- Keeps the glow of a heater off the bench below, and fingers away from live tabs above an open grille.
- Measured in mm from the centre of the oval plan, z up from the bench.
- Rests on an oval metal rib at z 31, radius 67.5 about x ±18. M3 threads at (-16.5,52) and (16.5,-52).
- A post 14.8 across passes up through the centre.
- A 4 mm reset button ends at z 38 above (-26.5,10). A thin rod must reach it from below.
- Heater plate at z 56, up to 220 °C; heater tube down to z 49.
- A circuit board begins at y 71.
- No load but its own weight.
- One per bath, 4,000 a year.

Under a 220 °C plate and beside mains tabs, the sheet must stand heat and insulate. Mica does both, and a steel-rule die cuts it flat.

- The oval is 176 x 140 mm, radius 70. It covers the rib all round and stops 1 mm short of the circuit board.
- It is 2 mm thick, so its top lies at z 33: 5 mm under the reset button and 16 mm under the heater tube.
- The centre hole is 17 mm, about 1 mm clear of the post all round, so the post puts no load on the brittle sheet.
- A 6 mm hole below the button lets a rod through but not a finger.
- Two 3.5 mm holes, on opposite sides, take the M3 screws.

The model, in build123d:

```python
"""Heat shield. Here z 0 is its underside, which lies 31 mm above the bench."""

from build123d import *

END = 18
DISCS = CUT_OUT_AT, FUSE_AT = (-26.5, 10), (26.5, 10)  # the thermal cut-out, which has the reset button, lies over an opening of the grille
CHANNEL_X = 16.5
SHIELD_R, SHIELD_T, SHIELD_SCREWS = 70, 2, [(-CHANNEL_X, 52), (CHANNEL_X, -52)]
SHIELD_HOLES = [(17, (0, 0)), (6, CUT_OUT_AT), *((3.5, at) for at in SHIELD_SCREWS)]  # the centre post, the way to the reset button, the screws

with BuildPart() as part:
    with BuildSketch():
        SlotCenterToCenter(2 * END, 2 * SHIELD_R)
        for d, at in SHIELD_HOLES:
            with Locations(at):
                Circle(d / 2, mode=Mode.SUBTRACT)
    extrude(amount=SHIELD_T)

result = part.part
```
